- The visible body of a pocket toy: a shiny dark beetle with wing case, thorax, head and eyes. No fastener may show.
- Datum: rim plane z=0, tail x=0, mm. Room: 60 long, 25 wide, 11 above the rim.
- It sits on a housing with three cross ribs at x=5.4, 23 and 32.5, trimmed to fit its inside, and two sockets of 1.7 at x=23 and 32.5, y=0, bottoms at z=3.1.
- Clear the housing: drum R7.05 about x=14, z=-1.4, 8.4 wide; box 12.2 wide to z=3.5 at x=9–19 and tunnel 10.4 wide to z=3.1 at x=13–31, their long top edges rounded 1.6; barrel R4.15 about z=-1.4 to x=41, then R3.6 to x=45.2.
- Two rubber feelers, 1.3 thick, leave the head at x=48.2, y=±3.25, z=2. Their plug, 2.8×4.6 and reaching z=2.75, enters the head from below at x=47.2.
- A child may press on its back with 50 N.
- Tools open straight; 200,000 a year.

Gloss and shape matter most here, so the shell is one ABS injection moulding from a polished cavity, open underneath. It measures 49.9 × 21.4 mm and stands 8.5 above the rim. The wall is about 1.1 mm, but 0.8 under the lapped wing edge, 1.4 over the thorax, and up to 1.7 at the rim where thorax and wing case meet.

The sections of wing case and thorax are ovals centred 0.5 mm below the rim, so their sides already lean inward there and release from the tool. An upright head would drag in the cavity below z=2, and in the notches the core would shut off against it at 0°. So the head's outside leans 3° at the front and 4° at the sides, which adds up to 0.15 mm at the sides of the rim and 0.05 at the front, where the chin has curved up, and its inside, the notches and the pegs have at least 0.5°. The front face of the wing case, in the groove at x=38.4, leans 1° toward the tail. One wing appears to lap the other: the right one dips 0.3 mm under a curved edge. The step at that edge is cut at 45° to the surface; at 63° it would hook under by up to about 0.05 mm over the last 6 mm to the tail and catch in the cavity. A groove divides wing case from thorax, and the eyes stand 0.25 proud.

Nothing may show outside, so the shell is fixed from within. Two 1.5 mm pegs, 2.5 long, drop into the sockets and locate it, while the ribs give it a surface to be bonded on and carry the 50 N. Solid pegs would be thicker than the wall they stand on, and sink marks would show in the gloss of the back, so each is a cross with 0.5 mm arms. Their roots have no fillet, which would thicken the spot again; the pegs only locate. The rim of the thorax, with its brim, would be 2 mm thick, so it is hollowed from inside to about 1.1 to 1.3. In the wing case the room runs on to x=37.3 under a wall of 1.1 mm, and ends there with 0.5° of draft; if it closed in sooner, the wall would grow to 1.6 on top and 2 at the sides. The 1.7 mm that remain where thorax and wing case meet may still sink a little, but the mark would lie in the groove.

The feelers leave through notches 1.1 wide, which pinch the 1.3 mm rubber. The notches are open at the bottom, so the core can form them and the feelers can be pushed up from below.

CAD program (CadQuery, mm):

```python
"""Shell."""

import math
import cadquery as cq

SHELL_WALL = 1.1
SINK = 0.5  # the oval sections are centred this far under the rim, which gives them draft
GROOVE_X = 38.4  # between wing case and thorax
WING = [(0, 0.5), (0.5, 2.1), (2, 4.3), (5, 6.7), (9, 8.6), (13, 9.7), (18, 10.5), (23, 10.7), (28, 10.5), (33, 9.5), (GROOVE_X, 7.6), (40, 6.8)]
THORAX = [(38, 6.3), (38.9, 6.8), (40.2, 7), (42, 6.7), (44, 5.9), (46, 4.4), (47.5, 2.2)]
BRIM = [(38.1, 7.1), (39, 7.5), (40.3, 7.7), (43.3, 6.9), (45.3, 5.8), (47.2, 3.9), (48.1, 2)]
WING_ROOM = [(1.1, 0.4), (1.6, 1.7), (3, 3.8), (5.6, 5.8), (9.3, 7.5), (13, 8.6), (18, 9.4), (23, 9.6), (28, 9.4), (33, 8.3), (34.5, 7.9), (36, 7.4), (38.4, 6.4)]
THORAX_ROOM = [(36, 5.9), (38.5, 5.6), (41, 5.6), (43.5, 4.9), (45.3, 3.6), (47.2, 1.7)]
BRIM_ROOM = [(37.8, 4.7), (38.6, 5.7), (40.2, 6.4), (43.3, 5.6), (45, 4.5), (46, 3.4), (46.8, 1.8)]  # keeps the rim of the thorax from sinking
WING_TALL, THORAX_TALL, BRIM_TALL = 0.84, 0.9, 0.45  # height of a section over its half width
WING_ROOM_TALL, THORAX_ROOM_TALL = 0.82, 0.88
WING_EDGE_R, BRIM_R, NECK_R = 0.5, 0.6, 0.25
SEAM = [(39.4, 1.1), (33, -1.4), (26.5, -3.3), (19, -4.2), (14, -4.3), (10, -4.1), (6.5, -3.7), (4, -3.1), (0.9, -2.1)]  # edge of the upper wing, (x, y)
SEAM_DEPTH, SEAM_RAMP = 0.3, 2.4
HEAD_X, HEAD_R, HEAD_HALF, HEAD_Z = 47.2, 2.7, 3.6, 2
HEAD_LEAN, GROOVE_LEAN, CORE_DRAFT = 3, 1, 0.5  # degrees, so that the tool releases
CHIN_X, CHIN_RISE = 47.9, 1.3
EYE_X, EYE_Y, EYE_R, EYE_PROUD = 48, 1.9, 0.8, 0.25
ANTENNA = [(48.2, 3.25), (49.9, 4.6), (51.4, 6.5)]  # where it leaves the head, middle, centre of the round tip
ANTENNA_ROOT = (47.4, 1.9)
NOTCH_W = 1.1
UNIT_X = 14
PLAY = 0.05
LEAD_IN = 0.3
PEG_D = 1.5
PEG_ARM = 0.5  # under half the wall, against sink marks
PEG_L = 2.5
SHELL_PEG_X = (9, 18.5)


def tilted(degrees):
    """The direction of x, turned up by an angle."""
    return cq.Vector(math.cos(math.radians(degrees)), 0, math.sin(math.radians(degrees)))


def cross_plane(x, lean):
    """A plane across the body at x, leaning toward the tail."""
    return cq.Plane(origin=(x, 0, 0), xDir=(0, 1, 0), normal=tilted(lean))


def beyond(plane):
    """A block that fills the side of a plane to which its normal points."""
    return cq.Workplane(plane).rect(150, 150).extrude(150)


def dome(outline, tall, rows=18):
    """A body along x with oval sections: outline gives their half width, tall their height over it."""
    line = cq.Edge.makeSpline([cq.Vector(*p) for p in outline])
    sections = []
    for k in range(rows + 1):
        p = line.positionAt(k / rows)
        sections.append(cq.Wire.makeEllipse(p.y, tall * p.y, cq.Vector(p.x, 0, -SINK), cq.Vector(1, 0, 0), cq.Vector(0, 1, 0)))
    return cq.Workplane(obj=cq.Solid.makeLoft(sections))


def head(wall=0, lean=HEAD_LEAN):
    """The oval head on a neck that widens toward the rim; with wall, the room inside."""
    join = tilted(lean) * (HEAD_R - wall)  # here the neck runs into the ball without a crease
    drop = HEAD_Z + SINK + join.z
    neck = cq.Solid.makeCone(join.x + drop * join.z / join.x, join.x, drop, cq.Vector(HEAD_X, 0, -SINK))
    body = cq.Workplane(origin=(HEAD_X, 0, HEAD_Z)).sphere(HEAD_R - wall, angle1=lean).union(cq.Workplane(obj=neck))
    widen = (HEAD_HALF - wall) / (HEAD_R - wall)
    return cq.Workplane(obj=body.val().transformGeometry(cq.Matrix([[1, 0, 0, 0], [0, widen, 0, 0], [0, 0, 1, 0]])))


def on_top(body, x, y):
    """The point of a body's upper face over (x, y), and the normal there."""
    solid = body.val()
    inside = cq.Edge.makeLine(cq.Vector(x, y, 0), cq.Vector(x, y, 20)).intersect(solid)
    top = max(inside.Vertices(), key=lambda v: v.Z)
    face = min(solid.Faces(), key=lambda f: f.distance(top))
    spot = cq.Vector(*top.toTuple())
    return spot, face.normalAt(spot).normalized()


def seam(wing, rows=20):
    """The wedge by which the right wing dips under the edge of the left one; it runs out at the tail."""
    line = cq.Edge.makeSpline([cq.Vector(*p) for p in SEAM])
    profile = [(0, 0), (1, 1), (-SEAM_RAMP, 1), (-SEAM_RAMP, SEAM_DEPTH)]  # a steeper step would be undercut near the tail
    sections = []
    for k in range(rows + 1):
        p, along = line.positionAt(k / rows), line.tangentAt(k / rows)
        spot, normal = on_top(wing, p.x, p.y)
        across = along.cross(normal)
        depth = SEAM_DEPTH if k < rows else -PLAY
        plane = cq.Plane(origin=spot - normal * depth, xDir=across, normal=across.cross(normal))
        sections.append(cq.Wire.makePolygon([plane.toWorldCoords(q) for q in profile], close=True))
    return cq.Workplane(obj=cq.Solid.makeLoft(sections))


def antenna_path(side):
    """Middle line of an antenna, from its tip to its root inside the head."""
    start, middle, tip = [(x, side * y) for x, y in ANTENNA]
    return (
        cq.Workplane(origin=(0, 0, HEAD_Z))
        .moveTo(*tip)
        .threePointArc(middle, start)
        .tangentArcPoint((ANTENNA_ROOT[0], side * ANTENNA_ROOT[1]), relative=False)
        .wire()
        .val()
    )


def antenna_notch(side, width=NOTCH_W):
    """The slot by which an antenna leaves the head: round on top, open underneath."""
    path = antenna_path(side)
    deep = HEAD_Z + SINK
    mouth = width / 2 + deep * tilted(CORE_DRAFT).z
    return (
        cq.Workplane(cq.Plane(origin=path.positionAt(0), xDir=(0, 0, -1), normal=path.tangentAt(0)))
        .moveTo(0, width / 2)
        .threePointArc((-width / 2, 0), (0, -width / 2))
        .lineTo(deep, -mouth)
        .lineTo(deep, mouth)
        .close()
        .sweep(path)
    )


def wing_room():
    """The room in the wing case, as far as the wall behind the groove."""
    return dome(WING_ROOM, WING_ROOM_TALL).cut(beyond(cross_plane(GROOVE_X - SHELL_WALL, CORE_DRAFT)))


def fore_body():
    """Thorax, brim and head, blended into one another."""
    skull = head()
    above = beyond(cq.Plane.XY())
    body = (
        dome(THORAX, THORAX_TALL)
        .union(dome(BRIM, BRIM_TALL))
        .intersect(above)
        .edges(cq.selectors.BoxSelector((GROOVE_X + 2, -10, SINK), (HEAD_X - 2, 10, HEAD_Z)))
        .fillet(BRIM_R)
    )
    # The crease around the back of the head.
    body = (
        body.union(skull.intersect(above))
        .edges()
        .filter(lambda e: e.Center().z > PLAY and HEAD_X - HEAD_R < e.Center().x < HEAD_X)
        .fillet(NECK_R)
    )
    for side in (1, -1):
        spot, normal = on_top(skull, EYE_X, side * EYE_Y)
        socket = cq.Plane(origin=spot - normal * (EYE_R - EYE_PROUD), xDir=-normal, normal=normal.cross(cq.Vector(1, 0, 0)))
        body = body.union(cq.Workplane(socket).sphere(EYE_R))
    return body


def make_shell():
    """Wing case, thorax and head in one polished moulding, open underneath."""
    wing = dome(WING, WING_TALL)
    shell = (
        wing.cut(beyond(cross_plane(GROOVE_X, GROOVE_LEAN)))
        .faces(">X")
        .edges()
        .fillet(WING_EDGE_R)
        .cut(seam(wing))
        .intersect(beyond(cq.Plane.XY()))
        .union(fore_body())
    )

    # The chin curves up from the rim.
    chin_end = (HEAD_X + HEAD_R + 0.2, CHIN_RISE)
    chin = cq.Edge.makeTangentArc(cq.Vector(CHIN_X, 0, 0), cq.Vector(1, 0, 0.2), cq.Vector(chin_end[0], 0, chin_end[1]))
    middle = chin.positionAt(0.5)
    shell = shell.cut(
        cq.Workplane("XZ")
        .moveTo(CHIN_X, 0)
        .threePointArc((middle.x, middle.z), chin_end)
        .lineTo(HEAD_X + 2 * HEAD_R, -SINK)
        .lineTo(CHIN_X, -SINK)
        .close()
        .extrude(2 * HEAD_HALF, both=True)
    )

    room = wing_room()
    shell = (
        shell.cut(room)
        .cut(dome(THORAX_ROOM, THORAX_ROOM_TALL))
        .cut(dome(BRIM_ROOM, BRIM_TALL))
        .cut(head(SHELL_WALL, CORE_DRAFT))
    )
    for side in (1, -1):
        shell = shell.cut(antenna_notch(side))

    # Two pegs locate it in the sockets of the upper housing: crosses of tapered arms, with a lead-in at the foot.
    tall, tip = PEG_L + SHELL_WALL / 2, PEG_D / 2 - LEAD_IN
    length = (PEG_D**2 - PEG_ARM**2) ** 0.5  # its corners lie on PEG_D
    widen = 2 * tall * math.tan(math.radians(CORE_DRAFT))
    for x in SHELL_PEG_X:
        foot = on_top(room, UNIT_X + x, 0)[0].z - PEG_L
        arms = [
            cq.Workplane(origin=(UNIT_X + x, 0, foot))
            .rect(a, b)
            .workplane(offset=tall)
            .rect(a + widen, b + widen)
            .loft()
            for a, b in ((length, PEG_ARM), (PEG_ARM, length))
        ]
        lead_in = cq.Solid.makeCone(tip, tip + tall, tall, cq.Vector(UNIT_X + x, 0, foot))
        shell = shell.union(arms[0].union(arms[1]).intersect(cq.Workplane(obj=lead_in)))
    return shell


result = make_shell()
```
